This frame is the backbone of a sliding arm whose gripper rises and falls at its end. 3,000 a year.

Datum: the rail's centre on the frame's front face; x to the gripper, z up, f forward; mm.
- Rail: 162 long; M3 screws every 20, x −70 to 70.
- Gripper: on a 4 mm rod at x 114.5, f 7.5, and a screw at x 105.5, f 12.5. Its 15 mm sleeve stops at z −3.5 and 51. Between them its cable arm passes round the frame's end at x 115.6, and behind it at f −3.8.
- Lift motor below: face at z −6, pilot 5.95, M2 screws 20 apart along x. Screw's upper bush: 6 across.
- Threads (x, z): M3 (−84, 8); M2.5 (−41, −15.5), (85, −9), (59.5, 13.2), (96.5, 45.2).
- M3 screws pass at (−85, −3), (83, 8), (96.5, 39); a cable tie at (94.5, 14.5).
- Room: x −91 to 119, z −19 to 55; but up to x −41 only up to z 27, where the housing's end wall has leaned in to x −87; from x −41 to 83 only up to z 16.5, and from there the housing's wall slopes up to x 90 at z 55.
- Load: 50 N, sideways or down, at x 106.5; the rail block grips up to x −41.

The gripper needs two parallel guides held between two shelves, and the rail needs a long flat face. A 3 mm sheet of 5052-H32 with two bent tabs gives both in one piece.

The side load acts 147.5 mm beyond the block: 50 × 147.5 = 7,400 N mm. The sheet is 34.5 mm high there, less a 2.5 mm hole, which gives 154 MPa against a yield near 190 MPa. The steel rail takes part of that. Against the load from above the sheet stands on edge, and sees less than 20 MPa.

The tabs' inner faces stand 54.5 mm apart, so the 15 mm sleeve travels 39.5 mm and the tabs themselves are its stops.

A bend is not square enough to aim a lead screw. The motor's seat is therefore milled 0.5 mm deep after bending, and the holes are reamed square to it. The rod is pressed into 3.96 mm below and slips through 4.02 mm above; the bush is pressed into 5.98 mm.

CAD program (OpenSCAD, mm):

```openscad
// Arm frame. The brief's datum lies at x -21.5, y 5, z 123.5 here, and y points backward: f = 5 - y.

$fn = 96;
eps = 0.01;

SHELL_SCREWS = [[-106.5, 120.5], [50.5, 132], [75, 162.5]];
FRAME_Y = 5;
FRAME_T = 3;
FRAME_END = 93.5;
TAB_END = 97;
TAB_Y = [-13, 1.5];
LIFT_TABS = [120, 174.5];  // inner faces of the two tabs
LIFT_TAB_X = [71, 79];  // rear ends of the two tabs
LIFT_SEAT = LIFT_TABS[0] - 2.5;  // the lift motor's seat is milled after bending, so that its screw points at the bush
FRAME = [
    [FRAME_END, LIFT_TABS[1] - FRAME_T],
    [70, LIFT_TABS[1] - FRAME_T],
    [65, 139.5],
    [-108.5, 139.5],
    [-110.5, 120],
    [-110.5, 105],
    [68, 105],
    [68, LIFT_TABS[0] + FRAME_T],
    [FRAME_END, LIFT_TABS[0] + FRAME_T]
];
RAIL_AT = [-21.5, 123.5];
BLOCK_X = 4.5;
BLOCK_L = 39.9;
RAIL_SCREWS = [for (x = [-70:20:70]) RAIL_AT + [x, 0]];
GEAR_SCREWS = [[-62.5, 108], [63.5, 114.5]];
ARM_SENSORS = [[38, 136.7], [75, 168.7]];
LEAD = [84, -7.5];
ROD = [93, -2.5];
EAR_PITCH = 20;
REACH = [-34, 87];
SPACER_D = 6;
// two spacers are screwed on here, in front of the frame; they stop the rail block at each end of its travel
SPACERS = [for (i = [0, 1]) [BLOCK_X - (2 * i - 1) * (BLOCK_L + SPACER_D) / 2 - REACH[i], 131.5]];
ARM_TIE = [73, 138];
INSERTS = [SHELL_SCREWS[0], SPACERS[0], SHELL_SCREWS[2]];  // M3 screws pass through here into the housing behind; the housing's middle screw does not reach the frame, as the rail block passes there
FRAME_HOLES = concat(INSERTS, [for (x = [-4.5, 4.5]) ARM_TIE + [x, 0]]);
BUSH_HOLE = 5.98;
ROD_HOLES = [3.96, 4.02];

lift_ears = [for (x = [-1, 1]) LEAD + [x * EAR_PITCH / 2, 0]];
back = FRAME_Y + FRAME_T;
low = LIFT_TABS[0];
high = LIFT_TABS[1];

module pad(x0, x1, y0, y1, z0, z1) {
    translate([x0, y0, z0]) cube([x1 - x0, y1 - y0, z1 - z0]);
}

// An outline in x, z from y0 to y1.
module slab(y0, y1) {
    translate([0, y1, 0]) rotate([90, 0, 0]) linear_extrude(y1 - y0) children();
}

// Upright holes at the given places, open at both ends.
module holes(places, d, z0, z1) {
    for (p = places)
        translate([p[0], p[1], z0 - eps]) cylinder(d = d, h = z1 - z0 + 2 * eps);
}

// A flange that leaves a sheet (z 0 to t) at y = 0 and bends up on an inner radius t, to z = length.
module bent_tab(t, length, width) {
    rotate([90, 0, 90]) linear_extrude(width) {
        translate([-eps, 0]) square([eps, t]);  // root in the sheet
        difference() {
            intersection() {
                translate([0, 2 * t]) circle(2 * t);
                square(2 * t);
            }
            translate([0, 2 * t]) circle(t);
        }
        translate([t, 2 * t]) square([t, length - 2 * t]);
    }
}

difference() {
    union() {
        slab(FRAME_Y, back) polygon(FRAME);
        translate([LIFT_TAB_X[1], back, high - FRAME_T]) rotate([90, 0, 0])
            bent_tab(FRAME_T, back - TAB_Y[0], FRAME_END - LIFT_TAB_X[1]);
        translate([FRAME_END, back, low + FRAME_T]) rotate([90, 0, 0]) rotate([0, 0, 180])
            bent_tab(FRAME_T, back - TAB_Y[0], FRAME_END - LIFT_TAB_X[0]);
        for (z = [low - FRAME_T, high])
            pad(FRAME_END - eps, TAB_END, TAB_Y[0], TAB_Y[1], z, z + FRAME_T);
    }

    slab(FRAME_Y - eps, back + eps) {
        for (p = FRAME_HOLES) translate(p) circle(d = 3.4);
        for (p = concat(RAIL_SCREWS, [SPACERS[1]])) translate(p) circle(d = 3);
        for (p = concat(GEAR_SCREWS, ARM_SENSORS)) translate(p) circle(d = 2.5);
    }

    holes([LEAD], BUSH_HOLE, low - FRAME_T, 200);
    holes([ROD], ROD_HOLES[0], low - FRAME_T, low);
    holes(lift_ears, 2, low - FRAME_T, low);
    holes([ROD], ROD_HOLES[1], high, high + FRAME_T);

    pad(LIFT_TAB_X[0] - eps, TAB_END + eps, TAB_Y[0] - eps, FRAME_Y, low - FRAME_T - eps, LIFT_SEAT);
}
```
